This is the left wall of a wiring box that hangs behind a robot's shoulder. The rest of the box exists, and this wall is welded to it. Datum: the flat mounting face, the box's centreline, and the box's lowest edge.

- Box: 1.5 mm DC01 steel sheet, 72 mm wide and 102 mm deep outside, top at 149 mm. Its floor rises 54 mm from front to rear.
- Weld edge: the existing rear corner reaches forward to 90 mm from the mounting face, between heights 58 and 137.
- Mounting: M4 screws, 26 mm left of centre, at heights 64 and 126.
- Lids on top: M3 screws, 27.5 mm left of centre, at 9, 20, 32 and 92 mm from the face. They are opened often and need lasting threads.
- Load: about 10 N from lids and hoses.
- Painted; 200 a year.

With 10 N to carry, sheet is plenty. I use 1.5 mm DC01, which welds to the box, takes paint and is thick enough for self-clinching nuts. The laser cuts the blank with all its holes, and two bends of 2 mm inside radius finish it.

The first bend makes a front flange 17 mm wide and 86 mm high, with two 4.5 mm holes for the mounting screws. The second makes a lip 14 mm wide along the top. Its four 4.25 mm holes are for M3 clinch nuts, so the lid screws never wear a thread in thin sheet. The nuts' shanks can measure 4.22 mm, so a 4.2 mm hole would be 0.02 mm too small. They also need 4.8 mm from their centres to the sheet's edge. The lip runs 5 mm past the outer two; if it were 0.5 mm shorter at each end, they would have only 4.5 mm. The bends end in open reliefs, so they don't tear the corners.

The lower edge follows the floor's slope. At the rear the wall is cut back to 90 mm over the height of the existing corner, which gives a straight butt weld on a flat face, easy to dress flush.

CAD program (FreeCAD, mm):

```python
"""Box side. The mounting face is at y = 58 and the box's lowest edge at z = 356; left is -x, seen from the front."""

import math
import FreeCAD as App
import Part
from FreeCAD import Vector

DOWN = Vector(0, 0, -1)
PLUS_X = Vector(1, 0, 0)
PLUS_Y = Vector(0, 1, 0)
MINUS_Y = Vector(0, -1, 0)
CLEARANCE = {3: 3.4, 4: 4.5, 5: 5.5, 6: 6.6, 8: 9, 10: 11}
CLINCH = {3: (4.25, 6.3, 1.5), 4: (5.4, 7.9, 2)}
BEND_R = 2

RING_Z = 274
RING_H = 22
HEAD_H = 56
HEAD_Z = RING_Z + RING_H
YOKE_Z = HEAD_Z + HEAD_H
BACK_W = 72
BACK_Y = 58
YOKE_BOX_HOLES = [(-26, z) for z in (68, 130)]
BOX_TOP, BOX_REAR, BOX_KINK, BOX_FOOT, BOX_T = 505, 160, 410, 356, 1.52
BOX_SEAM = 148  # the left side is butt welded on and dressed flush
BOX_FLANGE, BOX_FLANGE_FOOT, BOX_FLANGE_TOP, BOX_LIP = 17, 408, 494, 14
LID_SCREW_X = 27.5
LID_SCREW_YS = (67, 78, 90, 150)

BOX_BEND = BEND_R + BOX_T
BOX_WALL_FOOT, BOX_WALL_TOP, BOX_LIP_FROM, BOX_LIP_TO = BOX_KINK + 4, BOX_TOP - 12, BACK_Y + BOX_BEND + 0.5, BOX_REAR - BOX_BEND - 1.5  # the outer clinch nuts need 4.8 to the lip's ends


def folded(corner, across, along, width, run):
    """The section of a sheet with one bend of inside radius BEND_R, from its sharp outer corner."""
    def p(u, v):
        return corner + across * u + along * v

    def middle(r):
        q = BOX_BEND - r / math.sqrt(2)
        return p(q, q)

    edges = [
        *Part.makePolygon([p(BOX_BEND, 0), p(width, 0), p(width, BOX_T), p(BOX_BEND, BOX_T)]).Edges,
        Part.Arc(p(BOX_BEND, BOX_T), middle(BEND_R), p(BOX_T, BOX_BEND)).toShape(),
        *Part.makePolygon([p(BOX_T, BOX_BEND), p(BOX_T, run), p(0, run), p(0, BOX_BEND)]).Edges,
        Part.Arc(p(0, BOX_BEND), middle(BOX_BEND), p(BOX_BEND, 0)).toShape(),
    ]
    return Part.Face(Part.Wire(edges))


def drill(d, at, way):
    """A through hole in the sheet, from its mouth."""
    return Part.makeCylinder(d / 2, BOX_T + 2, at - way, way)


def box_side():
    """A side wall, in y and z. Its two bends end in open reliefs; the rear bend belongs to the existing corner"""
    rear, front, top = BOX_REAR - BOX_BEND, BACK_Y + BOX_BEND, BOX_TOP - BOX_BEND
    rise = (BOX_KINK - BOX_FOOT) / (BOX_REAR - BACK_Y)
    return [(rear, BOX_KINK - BOX_BEND * rise), (rear, top), (front, top), (front, BOX_FLANGE_FOOT - 2), (BACK_Y, BOX_FLANGE_FOOT - 2), (BACK_Y, BOX_FOOT)]


def add_box_side():
    """A side wall with its front flange and its lip for the lids."""
    x = -BACK_W / 2
    points = [Vector(x, y, z) for y, z in box_side()]
    wall = Part.Face(Part.makePolygon(points + points[:1])).extrude(Vector(BOX_T, 0, 0))
    flange = folded(Vector(x, BACK_Y, BOX_FLANGE_FOOT), PLUS_X, PLUS_Y, BOX_FLANGE, 10 + BOX_T / 2)
    flange = flange.extrude(Vector(0, 0, BOX_FLANGE_TOP - BOX_FLANGE_FOOT))
    lip = folded(Vector(x, BOX_LIP_FROM, BOX_TOP), PLUS_X, DOWN, BOX_LIP, 4 + BOX_T / 2)
    lip = lip.extrude(Vector(0, BOX_LIP_TO - BOX_LIP_FROM, 0))
    holes = [drill(CLEARANCE[4], Vector(hx, BACK_Y + BOX_T, YOKE_Z + z), MINUS_Y) for hx, z in YOKE_BOX_HOLES]
    holes += [drill(CLINCH[3][0], Vector(-LID_SCREW_X, y, BOX_TOP), DOWN) for y in LID_SCREW_YS]
    return wall.fuse(flange).fuse(lip).removeSplitter().cut(holes)


side = add_box_side()
seam = Part.makeBox(BACK_W, BOX_REAR - BOX_SEAM, BOX_WALL_TOP - BOX_WALL_FOOT, Vector(-BACK_W, BOX_SEAM, BOX_WALL_FOOT))
result = side.cut(seam).removeSplitter()
Part.show(result)
```
